This fixed guide carries the ball-borne slide that lifts a microscope's stage.

- Datum: column's seat face, centre plane, pinion height. Sizes in mm.
- Seat: 50 wide, -62 to +66 high; M3 threads 20.5 each side at -45 and +49.
- Slide: 21 wide, back 6 out; its ends sweep -56.5 to +51.5.
- Its rack, 8 wide and 40 long, reaches back to the pinion. Stop the rack's middle at ±15.
- Two hardened races, 8 wide, 6 deep, 64 long: backs 6 out, inner faces 11.7 from centre, middles at -2.5. Each has three M3 threads in its back, 16.5 from centre, 26 apart. One race must adjust sideways to remove play.
- Ball cages, 54 long, roll half the slide's travel.
- A cover wraps front (12 out) and sides (±25), inside bend radius 1; M2 screws 3.5 out at -55 and +59.
- Loads: 20 N, 100 in front; 174 N from the rack at its stops.
- 4,000 yearly.

The balls run only on hardened steel, so the guide itself can be aluminium. It is milled from 6061-T6 bar and anodised: 124 mm tall, 50 wide and 12 thick, longer than the slide's whole sweep.

The channel leaves 0.3 mm beside the slide and 0.5 mm behind it, so only the balls guide it. The right race lies against its pocket's wall. The left pocket is 0.5 mm wider, and two M3 set screws through the side push that race inward; its 3.4 mm screw holes let it move. The pockets are 70 mm long, which gives a 54 mm cage 8 mm each way. It needs just under that.

The rack passes through a slot 10 mm wide and 74 mm long. An 8 mm rack meets the round ends 35 mm from the middle, which is half its length plus 15 mm of travel, so the slot is also the stop.

The race screws' heads sink 3.3 mm into the back, clear of the column. Chamfers of 0.8 mm make room for the cover's bends.

CAD program (CadQuery, mm):

```python
"""Focus guide. +X is out from the column, +Y right and +Z up; the brief's datum lies at (SEAT_X, 0, FOCUS_Z)."""

import cadquery as cq

SIDES = (1, -1)
PITCH = {2: 0.4, 2.5: 0.45, 3: 0.5, 4: 0.7, 5: 0.8}

ARM_HALF = 25
COLUMN_FRONT = -99
SEAT_X = -111
GUIDE_LOW, GUIDE_TOP, GUIDE_DEPTH = 75, 199, 6
GUIDE_FLOOR = COLUMN_FRONT - GUIDE_DEPTH
GUIDE_SCREW_Z, GUIDE_SCREW_Y = (90, 184), 20.5
COVER_SCREW_X = -107.5
GUIDE_CHAMFER = 0.8
LOWER_SCREW_Z = (80, 194)
FOCUS_Z = 135
FOCUS_RANGE = (-15.5, 14.5)
SLIDE_HALF = 10.5
BALL_X = GUIDE_FLOOR + GUIDE_DEPTH / 2
BALL_Y = SLIDE_HALF + 0.6
RACE_IN, RACE_W, RACE_LENGTH, RACE_Z = 2 * BALL_Y - SLIDE_HALF, 8, 64, 132.5
RACE_POCKET = (-RACE_IN - RACE_W - 0.5, RACE_IN + RACE_W, RACE_Z - RACE_LENGTH / 2 - 3, RACE_Z + RACE_LENGTH / 2 + 3)  # the right race lies against its wall; set screws preload the left
SLIDE_ROOM = (SLIDE_HALF + 0.3, GUIDE_FLOOR - 0.5)
RACK_LENGTH = 40
GUIDE_SLOT = (RACK_LENGTH + FOCUS_RANGE[1] - FOCUS_RANGE[0] - 6, 10)  # its round ends stop the rack


def tapped(size, depth):
    """A tapped hole with its drill point, from the origin along +Y."""
    d, drilled = size - PITCH[size], depth + 3 * PITCH[size]
    return (
        cq.Workplane("XY")
        .polyline([
            (0, 0), (size / 2, 0), (size / 2, depth),
            (d / 2, depth), (d / 2, drilled), (0, drilled + 0.3 * d),
        ])
        .close()
        .revolve(360, (0, 0, 0), (0, 1, 0))
    )


half, floor = SLIDE_ROOM
height = GUIDE_TOP - GUIDE_LOW

body = (
    cq.Workplane("XY")
    .box(COLUMN_FRONT - SEAT_X, 2 * ARM_HALF, height, centered=False)
    .translate((SEAT_X, -ARM_HALF, GUIDE_LOW))
    .edges("|Z and >X")
    .chamfer(GUIDE_CHAMFER)
)

slide_room = (
    cq.Workplane("XY")
    .box(COLUMN_FRONT - floor, 2 * half, height, centered=False)
    .translate((floor, -half, GUIDE_LOW))
)

y0, y1, z0, z1 = RACE_POCKET
race_pocket = (
    cq.Workplane("XY")
    .box(GUIDE_DEPTH, y1 - y0, z1 - z0, centered=False)
    .edges("|X")
    .fillet(3)
    .translate((GUIDE_FLOOR, y0, z0))
)

travel, width = GUIDE_SLOT
guide_slot = (
    cq.Workplane("YZ", origin=(SEAT_X, 0, FOCUS_Z))
    .slot2D(travel + width, width, 90)
    .extrude(floor - SEAT_X)
)

body = body.cut(slide_room).cut(race_pocket).cut(guide_slot)

# guide screws, from the front
body = (
    body.copyWorkplane(cq.Workplane("YZ", origin=(COLUMN_FRONT, 0, 0)))
    .pushPoints([(s * GUIDE_SCREW_Y, z) for z in GUIDE_SCREW_Z for s in SIDES])
    .cboreHole(3.4, 6, 6)
)

# race screws, from the back
body = (
    body.copyWorkplane(cq.Workplane("ZY", origin=(SEAT_X, 0, RACE_Z)))
    .rarray(26, 2 * 16.5, 3, 2)
    .cboreHole(3.4, 6, 3.3)
)

# cover screws, in both sides
for z in LOWER_SCREW_Z:
    tap = tapped(2, 4.5).translate((COVER_SCREW_X, -ARM_HALF, z))
    body = body.cut(tap).cut(tap.mirror("XZ"))

# preload set screws, through the wall into the race pocket
preload_taps = (
    cq.Workplane("XZ", origin=(BALL_X, -ARM_HALF, RACE_Z))
    .pushPoints([(0, s * 20) for s in SIDES])
    .circle(3 / 2)
    .extrude(-6)
)

result = body.cut(preload_taps)
```
